Inside a caster wheel two 608 ball bearings (8 x 22 x 7 mm, inner ring about 12.5 mm across) sit flush with the ends of a 40 mm wide hub, and the hub's bore between them is 20 mm. An M8 bolt through both is tightened to about 8 kN, and this piece must pass that force from one inner ring to the other so that the bearings still turn freely. Water gets in at times; the makers need 600 a year.

Without a spacer the bolt would push the inner rings toward each other and load the balls sideways. A plain tube between the rings takes the force instead. Its length is the hub less two bearings: 40 - 14 = 26 mm.

The outside is 12 mm, just under the inner ring's edge, so it can't rub on the seals. The bore is 8.2 mm and slides over the bolt. After the 0.2 mm chamfers the end face has 53 mm², so 8 kN gives about 150 MPa, which 303 stainless steel bears without yielding. It also doesn't rust onto the bolt.

The piece is turned and parted from bar, then faced at the other end. That second cut matters, because the two ends must be parallel and the length true for the bearings to run free.

CAD program (FreeCAD, mm):

```python
"""Hub spacer."""

import FreeCAD as App
import Part
from FreeCAD import Vector

CASTER_HUB_W = 40
HUB_SPACER = [(4.1, 0), (6, 0, 0.2), (6, CASTER_HUB_W - 14, 0.2), (4.1, CASTER_HUB_W - 14)]


def outline(profile):
    """A turned profile with its chamfers worked out."""
    points = []
    for before, (r, z, *chamfer), after in zip(profile[-1:] + profile, profile, profile[1:] + profile[:1]):
        corner = Vector(r, 0, z)
        if chamfer:
            for p in (before, after):
                direction = (Vector(p[0], 0, p[1]) - corner).normalize()
                points.append(corner + direction * chamfer[0])
        else:
            points.append(corner)
    return points


profile = HUB_SPACER

points = outline(profile)
face = Part.Face(Part.makePolygon(points + points[:1]))

result = face.revolve(Vector(0, 0, 0), Vector(0, 0, 1), 360)
Part.show(result)
```
